The rear shell of a soccer robot's head closes the gap between two cheek covers, whose inner faces are 46 mm apart. From the head's tilt axis, x to the rear and z up, it meets the front shell at x 29 and continues the cheeks' curved outline: (33, 95) at the top, (63, 73), (66, 60) and (55, 31) at the nape. Tapping screws of 2.2 mm come through the cheeks at (45, 81) and (57, 47). Metal plates just inside the cheeks reach back to x 51 and up to z 73. The neck needs the underside open. A camera lead leaves to the rear at z 54, and its moulded plug, 16 mm wide and 8 high, must pass. The head may hit turf in a fall. Five a year.

A curved band with screw bosses inside suits powder printing in PA12: it needs no tool for five pieces, and the nylon is tough enough for knocks. The wall is a little over 2 mm.

The shell is 46 mm wide and stops 0.15 mm short of the seam, so printing tolerance doesn't hold the two halves apart. At each cheek two bosses, 6 mm wide and 9 deep, run from the screw out to the wall. Their 1.7 mm holes let the tapping screws form their own thread. The bosses stay 5 mm above and 3 mm behind the metal plates.

The lead's window is 17 x 9.5 mm, so the plug passes with 0.5 mm to spare at each end and 0.75 above and below. The camera can then be changed without cutting its lead. The underside is cut away as far back as x 52.5 for the neck.

CAD program (CadQuery, mm):

```python
"""Head back."""

import math
import cadquery as cq

USB_GRIP = (16, 8, 28)
WALL = 2                                # printed covers
CAP_Y = 23
CROWN = [(-14, 85), (0, 91), (16, 95.5), (33, 95), (49, 87), (63, 73)]
NAPE = [(66, 60), (65, 48), (55, 31)]
JAW = [(46, 28), (34, 17), (17, 17), (2, 25)]
CHIN = [(-9, 23), (-14, 31)]
HEAD_MIDDLE = (24, 55)
FACE_X, SEAM_X = -7, 29
CAP_SCREWS = [(45, 81), (57, 47)]
USB_WAY = (USB_GRIP[0] + 1, USB_GRIP[1] + 1.5, 2)      # windows that pass its moulded plug: long, wide, corner radius


def head_outline(wall=0.0, face=None):
    """The head seen from the side; wall draws it in about its middle. With face: the cap's outline, its front set back under the peak."""
    mx, mz = HEAD_MIDDLE
    scale = 1 - wall / 39

    def at(points):
        return [(mx + (x - mx) * scale, mz + (z - mz) * scale) for x, z in points]

    nape, jaw = at(NAPE), at(JAW)
    outline = (
        cq.Workplane("XZ")
        .spline(at(CROWN))
        .spline(nape[:2], includeCurrent=True)
        .lineTo(*nape[2])
    )
    if face is not None:
        corners = at([(face, 27), (face, 74), (CROWN[0][0] - 1, 78)])
    else:
        corners = at(CHIN)
        outline = outline.lineTo(*jaw[0]).spline(jaw[1:], includeCurrent=True)
    for corner in corners:
        outline = outline.lineTo(*corner)
    return outline.close()


cap = head_outline(face=FACE_X).extrude(CAP_Y, both=True)
cap = cap.cut(head_outline(wall=WALL + 0.2).extrude(CAP_Y, both=True))
cap = cap.cut(
    cq.Workplane(origin=(FACE_X + WALL, -CAP_Y, 20))
    .box(52.5 - FACE_X - WALL, 2 * CAP_Y, 16, centered=False)
)

# screw bosses, reaching out into the wall
inside = head_outline(wall=1).extrude(CAP_Y, both=True)
for y in (CAP_Y, 9 - CAP_Y):
    side = cq.Workplane("XZ", origin=(0, y, 0))
    for x, z in CAP_SCREWS:
        angle = math.atan2(z - HEAD_MIDDLE[1], x - HEAD_MIDDLE[0])
        boss = (
            side.center(x + 6 * math.cos(angle), z + 6 * math.sin(angle))
            .slot2D(12 + 6, 6, math.degrees(angle))
            .extrude(9)
            .intersect(inside)
        )
        screw = cq.Workplane("XZ", origin=(x, y, z)).circle(1.7 / 2).extrude(9)
        cap = cap.union(boss.cut(screw))

# the half behind the seam
cap = cap.intersect(
    cq.Workplane(origin=(SEAM_X + 0.15, -CAP_Y - 1, 0))
    .box(80, 2 * CAP_Y + 2, 110, centered=False)
)

# the camera's cable leaves here
cap = cap.cut(
    cq.Workplane("YZ", origin=(0, 0, 54))
    .rect(USB_WAY[0], USB_WAY[1])
    .extrude(80)
    .edges("|X")
    .fillet(USB_WAY[2])
)

result = cap
```
